- Purpose: a flat, clean face for a gasket, between a hull's welded front flange and the seal housing of a large sliding piston.
- Datum: piston axis, angles from the top.
- Behind: the flange is out of flat by up to 2 mm. 6 mm of resin is poured between it and this part while the flat, rigid housing is clamped on.
- In front: a 2 mm rubber gasket, pressed to 1.6 mm, then the housing, 1770 mm outside.
- Through it pass 24 M20 bolts on a 1644 circle, the first at the top, and two 16 mm dowels at ±82.5° on that circle.
- The piston, 1400 mm in diameter, slides through at up to 2.2 m/s and may shift sideways by 0.7 mm.
- Sea water reaches its edge. The steel hull carries zinc anodes. Quantity: one a year.

The resin supports all but the innermost 4 mm of the back and the housing holds the part flat while it sets, so the plate needs no stiffness of its own. Sheet of 9.5 mm is enough, and nothing is welded to it that could warp it.

Stainless 316 needs no paint, which would creep under the bolts, but in sea water it corrodes in the crevice under a gasket unless zinc protects it. The plate lies between resin and rubber with loose bolts and dowels, so without a lead nothing surely joins it to the hull's anodes. An M5 hole, 10 mm deep, in the middle of its outer rim at the top takes a bonding lead to the front flange; the 8.5 mm head of an M5 socket screw still fits on the 9.5 mm rim. The flange's designer is asked for a like hole at the top of the flange's rim, with bare steel under the lead's terminal. The bore is 1406, which leaves 3 mm round the piston, well over its 0.7 mm of shift. The outside matches the housing at 1770.

Bolt holes are 22 mm and dowel holes 17, both loose, because the dowels set the housing and not this plate. All but the rim's M5 hole is a flat profile, so the laser cuts it in one go; that hole is drilled and tapped afterwards.

CAD program (build123d, mm):

```python
"""Gland plate."""

import math
from build123d import *

T10 = 9.53
CLEAR = {3: 3.4, 4: 4.5, 5: 5.5, 6: 6.6, 8: 9, 10: 11, 12: 13.5, 16: 17.5, 20: 22, 24: 25, 30: 31, 36: 39, 42: 44}
RING_BOLTS = 24
DOWEL_D = 16
PISTON_R = 700
HOUSING_R = 885
LAND_R = PISTON_R + 3
GLAND_BOLT_R = 822
GLAND_DOWEL_ANGLES = (-82.5, 82.5)
BOND_HOLE = ((5, 10), (4.2, 12.4))  # M5 for the bonding lead: diameter and depth of the thread and of its drill


def sin(degrees):
    return math.sin(math.radians(degrees))


def cos(degrees):
    return math.cos(math.radians(degrees))


def clock(radius, angle):
    return radius * sin(angle), radius * cos(angle)


def circle_of(radius, count, offset=0.5):
    return [clock(radius, 360 / count * (k + offset)) for k in range(count)]


def circles(points, d, mode=Mode.SUBTRACT):
    with Locations(*points):
        Circle(d / 2, mode=mode)


GLAND_BOLTS = circle_of(GLAND_BOLT_R, RING_BOLTS, 0)
GLAND_DOWELS = [clock(GLAND_BOLT_R, a) for a in GLAND_DOWEL_ANGLES]
outer_r = HOUSING_R
inner_r = LAND_R
t = T10
dowel_d = DOWEL_D + 1

with BuildPart() as part:
    with BuildSketch():
        Circle(outer_r)
        Circle(inner_r, mode=Mode.SUBTRACT)
        circles(GLAND_BOLTS, CLEAR[20])
        circles(GLAND_DOWELS, dowel_d)
    extrude(amount=t)
    with Locations(Plane((0, outer_r + 1, t / 2), z_dir=(0, -1, 0))):  # from 1 outside the rim, at the top
        for d, depth in BOND_HOLE:
            Cylinder(d / 2, depth + 1, align=(Align.CENTER, Align.CENTER, Align.MIN), mode=Mode.SUBTRACT)

result = part.part
```
